We need the board of a wire cheese slicer, 20,000 a year, with the look of polished white marble. Our shops work wood, plastics and metal.

Take the datum where the arm's pivot axis crosses the wire's plane, square to it. The arm's 6 mm round leg lies on that axis. It reaches 8 mm past the datum on one side and runs straight for 59 mm on the other, then bends away outside the board. The 0.4 mm wire hooks round the leg at the datum with a loop 7 mm inside, and swings in its plane. At 126 mm out it meets a 16 mm ring, which must pass in front of the board.

The wire must end below the top face and come to rest on the board without kinking. Cut pieces up to 50 mm thick lie on the leg's side. In a cut the leg lifts with about 30 N in the wire's plane, and with about 80 N under a careless push. Four feet have 5.8 x 2 mm pegs. Stay within 225 x 140 x 22 mm.

Cast acrylic plate with a marble finish gives the look and suits our shops: it is routed, drilled in a jig and polished. The slab is 203 x 127 x 18 mm.

The leg's lift acts in the wire's plane, so the 6.5 mm bore crosses the groove and ends blind 66 mm in. It carries the leg on both sides of the wire. The groove is 57.5 mm from the end, which leaves 56 mm for the cut piece. The front edge is 108.5 mm from the pivot, and the ring passes at about 118.

The groove is 3 mm wide, so the wire has 1.3 mm on each side. From the pivot to the rear its floor lies 4.5 mm below the axis, and the loop, 3.9 mm from centre to outside, clears it. Forward it slopes up to an R40 crown, 2.5 mm deep, where the wire lands on a curve. A 1.5 mm round at the front mouth keeps a hard-pressed wire off a sharp edge.

Peg holes of 6 x 2.5 mm leave room for glue.

The part in CadQuery (millimetres):

```python
"""Slab. The origin is the middle of the underside, with Z up and the front towards -Y.
The brief's datum lies at (SLOT_X, PIVOT_Y, PIVOT_H), which is (44, 45, 7.5); the leg enters from the +X end."""

from math import asin, atan2, cos, degrees, hypot, radians, sin, sqrt, tan
import cadquery as cq

SLAB_L, SLAB_W, SLAB_T = 203, 127, 18
CORNER_R, EDGE_R = 5, 1.5
SLOT_FROM_END, SLOT_W, SLOT_R = 57.5, 3, 1
CROWN_R, CROWN_DEPTH, CROWN_FROM_FRONT = 40, 2.5, 12  # the wire lands on a crown in the groove's floor, and bends over it without a kink
SLOT_REAR_DEPTH = 15  # from the pivot to the rear, clears the wire's loop
PIVOT_FROM_REAR, PIVOT_H, BORE_D = 18.5, 7.5, 6.5
BORE_DEPTH = 66  # blind, carries the rod on both sides of the wire
DRILL_POINT = 118
FOOT_INSET = 12  # alike at all four corners
PEG_HOLE_D, PEG_HOLE_DEPTH = 6, 2.5
SLOT_X = SLAB_L / 2 - SLOT_FROM_END
PIVOT_Y = SLAB_W / 2 - PIVOT_FROM_REAR
FOOT_PLACES = [(i * (SLAB_L / 2 - FOOT_INSET), j * (SLAB_W / 2 - FOOT_INSET)) for i in (-1, 1) for j in (-1, 1)]
CROWN_Y, CROWN_Z = CROWN_FROM_FRONT - SLAB_W / 2, SLAB_T - CROWN_DEPTH - CROWN_R  # its centre


def point_length(d):
    return d / 2 / tan(radians(DRILL_POINT / 2))


def drilled(d, depth):
    """A blind hole down from the origin, with the drill's point."""
    return (
        cq.Workplane("XZ")
        .polyline([(0, 0), (0, -depth - point_length(d)), (d / 2, -depth), (d / 2, 0)])
        .close()
        .revolve(360, (0, 0, 0), (0, 1, 0))
    )


def slope_over_crown(height, clear=0):
    """The slope of a line that rises from this height at the pivot and passes this far clear of the crown."""
    run, rise = PIVOT_Y - CROWN_Y, CROWN_Z - height
    return degrees(atan2(rise, run) + asin((CROWN_R + clear) / hypot(run, rise)))


def slot_web():
    """The acrylic left under the groove: level at the rear, sloping up from the pivot, crowned, and rounded into the front face."""
    low, front = SLAB_T - SLOT_REAR_DEPTH, -SLAB_W / 2
    slope = radians(slope_over_crown(low))
    foot_of_crown = (CROWN_Y + CROWN_R * sin(slope), CROWN_Z + CROWN_R * cos(slope))
    mouth = (front, CROWN_Z + sqrt(CROWN_R**2 - CROWN_FROM_FRONT**2))
    return (
        cq.Workplane("YZ", origin=(SLOT_X, 0, 0))
        .polyline([mouth, (front, 0), (-front, 0), (-front, low), (PIVOT_Y, low), foot_of_crown])
        .threePointArc((CROWN_Y, CROWN_Z + CROWN_R), mouth)
        .close()
        .extrude(SLOT_W, both=True)
        .edges(cq.selectors.NearestToPointSelector((SLOT_X, *mouth)))
        .fillet(EDGE_R)
    )


pivot_bore, peg_hole, web = drilled(BORE_D, BORE_DEPTH), drilled(PEG_HOLE_D, PEG_HOLE_DEPTH), slot_web()

slot = (
    cq.Workplane("XY", origin=(SLOT_X, 0, 0))
    .box(SLOT_W, SLAB_W + 2 * SLOT_W, SLAB_T, centered=(True, True, False))
    .cut(web)
)
floor = slot.faces().filter(lambda face: face.normalAt().z < -0.5 and face.Center().z > SLOT_R)
slot = floor.edges("not |X").fillet(SLOT_R)

# eased lips
lips = (
    cq.Sketch()
    .rect(SLOT_W + 2 * SLOT_R, SLOT_R)
    .push([(i * (SLOT_W / 2 + SLOT_R), -SLOT_R / 2) for i in (-1, 1)])
    .circle(SLOT_R, mode="s")
    .reset()
)
slot = slot.union(
    cq.Workplane("XZ", origin=(SLOT_X, 0, SLAB_T - SLOT_R / 2))
    .placeSketch(lips)
    .extrude(SLAB_W / 2, both=True)
)

slab = (
    cq.Workplane("XY")
    .box(SLAB_L, SLAB_W, SLAB_T, centered=(True, True, False))
    .edges("|Z")
    .fillet(CORNER_R)
    .faces("|Z")
    .edges()
    .fillet(EDGE_R)
    .cut(slot)
    .cut(pivot_bore.rotate((0, 0, 0), (0, 1, 0), 90).translate((SLAB_L / 2, PIVOT_Y, PIVOT_H)))
)
peg_hole = peg_hole.rotate((0, 0, 0), (1, 0, 0), 180)
for x, y in FOOT_PLACES:
    slab = slab.cut(peg_hole.translate((x, y, 0)))

result = slab
```
